Design the lower half of a vane chamber, 1,000 a year, for 0.7 MPa. Depths are below the seam; front is -y. Chamber: 26 mm bore, floor at 6.4, corner radius 1, with a vee 0.35 deep at the seam for the seals' bead. Shaft: O-ring in a 6.5 bore, then an 11 x 5 bearing from below, shoulder at 9.5. The upper half has a tongue, 28.2 to 31 across and 1 high, that presses on a 1 mm O-ring; its M3 screws at (±11, ±15) reach 4.5 deep. Other M3 heads, 5.5 across, sit under it at (±16.7, ±10.3) and need a key from below. Two 2 mm dowels stand 3 deep in the floor at (±3.2, -8.75). Two switches for 6.5 mm bores enter from the front and sense a magnet that stops at (±9, 0), its top at 15.5. A cap seats at 18.5: skirt 27.8, snap barbs 28.6 at 15.5.

The switches decide this part. Their bores must pass between the chamber floor and the cap, beside the bearing. I centre them 10.5 mm below the seam and 9.8 mm from the axis. Directly over the magnet's path, at 9.0, only 0.25 mm would remain to the bearing seat; at 9.8 it is 1.05 mm. They leave webs of 0.85 mm to the chamber and 0.75 mm to the cap's bore and the flutes, so they need care.

The case is milled from 6061 square bar in three set-ups and anodised. Four flutes, 8.2 mm wide, let the tie screws and their key pass up the sides. The tongue's groove is 1.8 mm deep, which squeezes the O-ring by 20%.

Below, a round neck of 30.5 mm has a 28 mm bore for the cap's skirt, with a catch groove of 28.8 mm for its barbs. The bearing seat is a light press fit, and its floor is relieved so that only the outer ring bears.

CAD program (FreeCAD, mm):

```python
"""Lower case."""

import math

import FreeCAD as App
import Part
from FreeCAD import Vector


class Tapped:
    def __init__(self, d, depth, mouth):
        self.d, self.depth, self.mouth = d, depth, mouth


class Reamed:
    def __init__(self, d, depth):
        self.d, self.depth = d, depth


class Bearing:
    def __init__(self, d, w):
        self.d, self.w = d, w


PITCH = {1.6: 0.35, 2: 0.4, 2.5: 0.45, 3: 0.5, 4: 0.7, 5: 0.8}  # ISO 261 coarse
POINT = 140  # carbide drills
TAP_RUNOUT = 1.7  # pitches of drilled hole under a thread
REAM_STOCK, REAM_RUNOUT = 0.15, 0.6
EDGE = 0.3
PRESS = 0.006
STATIC_DEEP = 0.8
SEAL_LEAD, SEAL_RAMP = 0.3, 30  # lead-in for a seal: on the radius, and degrees from the axis
VANE_BEARING = Bearing(11, 5)  # 685 ZZ
SHOULDER = 1.5
RELIEF = 0.3
CAP_H = 7.5
CASE_Z = 10.5
SEAM_Z = 26
VANE_Z = 27.6
CASE_W, CORNER = 39, 2
LOWER_H = SEAM_Z - CASE_Z
NECK_D, NECK_END = 30.5, CAP_H - SEAM_Z
CAP_BORE, CAP_BORE_DEEP, CATCH_D, CATCH_W = 28, 4, 28.8, 1.5
CHAMBER_D, CHAMBER_H, CHAMBER_CORNER = 26, 16, 1
CHAMBER_LEAD = 0.35  # the lead-ins of the two halves make a vee at the seam, which a bead on each seal fills
CHAMBER_FLOOR = VANE_Z - SEAM_Z - CHAMBER_H / 2
TONGUE_D = 31
TONGUE_H = 1
SEAM_GROOVE_W = 1.5
SEAM_GROOVE_DEEP = TONGUE_H + STATIC_DEEP
SHAFT_HOLE = 6.5
LOWER_SEAT = NECK_END + CAP_BORE_DEEP + VANE_BEARING.w
TIE_Y = 10.3
FLUTE_W = 8.2
FLUTE_DEEP = 5.7
FLUTE_R = 3.2
CASE_SCREW_X = 11
CASE_SCREW_Y = 15
CASE_TAP = Tapped(3, 5.3, 3.4)
SENSOR_X, SENSOR_Z, SENSOR_D, SENSOR_MOUTH, SENSOR_MOUTH_DEEP = 9.8, -10.5, 6.5, 7.2, 1.3
SENSOR_DEEP = 32
HUB_D = 9
PARTITION_Y = -(CHAMBER_D + HUB_D) / 4
DOWEL_X = 3.2
DOWEL_LOW = Reamed(2, 3)
DOWELS = [(-DOWEL_X, PARTITION_Y), (DOWEL_X, PARTITION_Y)]


def four(x, y):
    return [(x, y), (-x, y), (-x, -y), (x, -y)]


def tap_drill(hole):
    return round(hole.d - PITCH[hole.d], 2)


def tap_drill_depth(hole):
    return hole.depth + TAP_RUNOUT * PITCH[hole.d]


def point_length(d):
    return d / 2 / math.tan(math.radians(POINT / 2))


def ramp(rise, angle=SEAL_RAMP):
    """Length of a cone that rises so far on the radius."""
    return rise / math.tan(math.radians(angle))


def front(y):
    """A face that looks toward -y; places on it are (x, z)."""
    return App.Placement(Vector(0, y, 0), App.Rotation(Vector(1, 0, 0), 90))


def section_face(points):
    """Face in the XZ plane, from (x, z) along its outline."""
    corners = [Vector(x, 0, z) for x, z in points]
    return Part.Face(Part.makePolygon(corners + corners[:1]))


def revolve(section):
    return section.revolve(Vector(0, 0, 0), Vector(0, 0, 1), 360)


def turned(*steps):
    """Half section of a round shape, from (diameter, z) along its outline."""
    ends = [(0, z) for d, z in (steps[-1], steps[0]) if d]
    return section_face([(d / 2, z) for d, z in steps] + ends)


def groove(inner, outer, z, width):
    """Half section of a ring groove, with its middle at z."""
    low, high = z - width / 2, z + width / 2
    return section_face([(inner / 2, low), (outer / 2, low), (outer / 2, high), (inner / 2, high)])


def recess(d, mouth, floor, lead=EDGE, angle=45):
    """Half section of a flat-bottomed bore with its lead-in."""
    return turned((d + 2 * lead, mouth), (d, mouth + math.copysign(ramp(lead, angle), floor - mouth)), (d, floor))


def spigot(d, root, end, lead=EDGE):
    """Half section of a round boss with a chamfered end."""
    return turned((d, root), (d, end - math.copysign(lead, end - root)), (d - 2 * lead, end))


def drilled(d, depth):
    return turned((d, 0), (d, -depth), (0, -depth - point_length(d)))


def tapped(hole):
    core, deep = tap_drill(hole), tap_drill_depth(hole)
    return turned((hole.mouth, 0), (hole.d, (hole.d - hole.mouth) / 2), (hole.d, -hole.depth), (core, -hole.depth), (core, -deep), (0, -deep - point_length(core)))


def reamed(hole):
    core, deep = hole.d - REAM_STOCK, hole.depth + REAM_RUNOUT
    return turned((hole.d + 2 * EDGE, 0), (hole.d, -EDGE), (hole.d, -hole.depth), (core, -hole.depth), (core, -deep), (0, -deep - point_length(core)))


def holes(part, section, face, places):
    """Sinks a hole of that half section into the part, at each place on the face."""
    tool = revolve(section)
    for x, y in places:
        place = face * App.Placement(Vector(x, y, 0), App.Rotation())
        part = part.cut(tool.transformed(place.toMatrix()))
    return part


def bearing_seat(part, bearing, mouth, floor, fit):
    """Bores the part for an outer ring, with a relief under the inner one."""
    part = part.cut(revolve(recess(bearing.d + fit, mouth, floor)))
    clear = bearing.d - 2 * SHOULDER
    return part.cut(revolve(turned((clear, floor), (clear, floor + math.copysign(RELIEF, floor - mouth)))))


def case_outline(width=CASE_W):
    w = width / 2
    c = w - CORNER
    points = [(w, c), (c, w), (-c, w), (-w, c), (-w, -c), (-c, -w), (c, -w), (w, -c), (w, c)]
    return Part.Face(Part.makePolygon([Vector(x, y, 0) for x, y in points]))


def flute(x, y):
    """The lower case has flutes for the heads of the tie screws."""
    box = Part.makeBox(2 * FLUTE_DEEP, FLUTE_W, LOWER_H, Vector(x - FLUTE_DEEP, y - FLUTE_W / 2, -LOWER_H))
    return box.makeFillet(FLUTE_R, [e for e in box.Edges if e.BoundBox.ZLength > LOWER_H / 2])


def chamber_half(end, seat):
    """Half sections of the chamber from the seam to one end, and of the shaft seal's bore from there to the bearing's seat."""
    wall = CHAMBER_D / 2
    x = wall - CHAMBER_CORNER
    z = end - math.copysign(CHAMBER_CORNER, end)
    diagonal = CHAMBER_CORNER * math.sqrt(0.5)
    start, finish = Vector(wall, 0, z), Vector(x, 0, end)
    middle = Vector(x + diagonal, 0, z + math.copysign(diagonal, end))
    lines = Part.makePolygon([
        finish,
        Vector(0, 0, end),
        Vector(0, 0, 0),
        Vector(wall + CHAMBER_LEAD, 0, 0),
        Vector(wall, 0, math.copysign(ramp(CHAMBER_LEAD), end)),
        start,
    ])
    corner = Part.Arc(start, middle, finish).toShape()
    half = Part.Face(Part.Wire(lines.Edges + [corner]))
    return half, recess(SHAFT_HOLE, end, seat, SEAL_LEAD, SEAL_RAMP)


case = case_outline().extrude(Vector(0, 0, -LOWER_H))
case = case.makeChamfer(EDGE, [e for e in case.Edges if e.BoundBox.ZLength < 0.01])
for x, y in four(CASE_W / 2, TIE_Y):
    case = case.cut(flute(x, y))
case = case.fuse(revolve(spigot(NECK_D, -LOWER_H, NECK_END))).removeSplitter()

# groove for the tongue and its O-ring, chamber, shaft seal and bearing seat
case = case.cut(revolve(recess(TONGUE_D, 0, -SEAM_GROOVE_DEEP)))
case = case.fuse(Part.makeCylinder(TONGUE_D / 2 - SEAM_GROOVE_W, SEAM_GROOVE_DEEP, Vector(0, 0, -SEAM_GROOVE_DEEP))).removeSplitter()
for section in chamber_half(CHAMBER_FLOOR, LOWER_SEAT):
    case = case.cut(revolve(section))
case = case.cut(revolve(recess(CAP_BORE, NECK_END, NECK_END + CAP_BORE_DEEP)))
case = case.cut(revolve(groove(CAP_BORE, CATCH_D, NECK_END + CAP_BORE_DEEP - CATCH_W / 2, CATCH_W)))
case = bearing_seat(case, VANE_BEARING, NECK_END + CAP_BORE_DEEP, LOWER_SEAT, -PRESS)
case = holes(case, tapped(CASE_TAP), App.Placement(), four(CASE_SCREW_X, CASE_SCREW_Y))
case = holes(case, reamed(DOWEL_LOW), App.Placement(Vector(0, 0, CHAMBER_FLOOR), App.Rotation()), DOWELS)

# bores for the two rotation switches
sensors = [(-SENSOR_X, SENSOR_Z), (SENSOR_X, SENSOR_Z)]
case = holes(case, drilled(SENSOR_D, SENSOR_DEEP), front(-CASE_W / 2), sensors)
case = holes(case, turned((SENSOR_MOUTH, 0), (SENSOR_MOUTH, -SENSOR_MOUTH_DEEP)), front(-CASE_W / 2), sensors)

result = case.removeSplitter()
Part.show(result)
```
